A camera inside a warehouse robot reads floor codes through a 70 mm hole in the base plate, and needs a holder. Take the hole's centre, on the plate's upper face, as zero. The camera is 44 mm square, weighs 110 g and looks straight down; its back must sit 99 mm up, and its lens reaches down to 54 mm. Its back has two M3 threads 30 mm apart, across the robot. The base plate has M5 threads 74 mm ahead of and behind the centre. Wheel motors end 62 mm to the left and right, and a cross shaft passes 94 mm behind. The view through the hole must stay free, and screws must be reachable from above. One per robot, 300 a year.

A hat-shaped strip stands astride the hole and carries the camera under its crown, so the lens looks down between the legs. Two legs hold the camera steadier than one arm would, at the price of two more bends.

It is 2 mm DC01 sheet, laser cut and bent four times, then powder coated. At 110 g the load is trivial; the thickness is for stiffness against driving shocks.

The crown's underside is 99 mm above the plate, where the camera's back belongs. The legs stand 53 mm from the centre on their inner faces, 18 mm outside the hole's edge and 31 mm from the camera's body. The feet turn outward to 86 mm, which leaves 8 mm to the cross shaft's line and keeps their screws in the open.

The strip is 50 mm wide, a little more than the camera, and stays 37 mm from the wheel motors. Holes of 5.5 mm in the feet and 3.4 mm in the crown leave some play to centre the lens.

The model, in CadQuery:

```python
"""Lower bracket."""

import cadquery as cq

SKIRT_Z = 31
CLEAR = {3: 3.4, 4: 4.5, 5: 5.5, 6: 6.6, 8: 9, 10: 11}
BASE_TOP = SKIRT_Z
CAMERA_HOLES = 30
BRACKET_T = 2
BRACKET_W = 50
DOWN_CAMERA_Z = 130
DOWN_HAT = (54, 74)
SIDES = (-1, 1)


def mirrored(half):
    """A whole outline from its right half."""
    return half + [(-u, v) for u, v in half[::-1]]


DOWN_HAT_SPOTS = [(0, e * DOWN_HAT[1]) for e in SIDES]


def hat_line(hat, high, side):
    """One face of the sheet (y, z), side off its middle."""
    z = BRACKET_T / 2 + side
    return mirrored([(hat[1] + 12, z), (hat[0] + side, z), (hat[0] + side, high + z)])


high = DOWN_CAMERA_Z - BASE_TOP
upper = hat_line(DOWN_HAT, high, BRACKET_T / 2)
lower = hat_line(DOWN_HAT, high, -BRACKET_T / 2)


def is_bend(edge):
    """Whether an edge lies clear of the flange ends."""
    return abs(edge.Center().y) < DOWN_HAT[1]


def is_outside(edge):
    """Whether an edge lies on the very bottom or top of the bracket."""
    z = edge.Center().z
    return z < BRACKET_T / 2 or z > high + BRACKET_T / 2


bracket = (
    cq.Workplane("YZ")
    .polyline(upper + lower[::-1])
    .close()
    .extrude(BRACKET_W / 2, both=True)
)

# inside, then outside of the bends
bracket = (
    bracket.edges("|X")
    .filter(lambda e: is_bend(e) and not is_outside(e))
    .fillet(BRACKET_T)
)
bracket = (
    bracket.edges("|X")
    .filter(lambda e: is_bend(e) and is_outside(e))
    .fillet(2 * BRACKET_T)
)

result = (
    bracket.copyWorkplane(cq.Workplane("XY"))
    .pushPoints(DOWN_HAT_SPOTS)
    .circle(CLEAR[5] / 2)
    .cutThruAll()
    .copyWorkplane(cq.Workplane("XY"))
    .rarray(CAMERA_HOLES, 1, 2, 1)
    .circle(CLEAR[3] / 2)
    .cutThruAll()
)
```
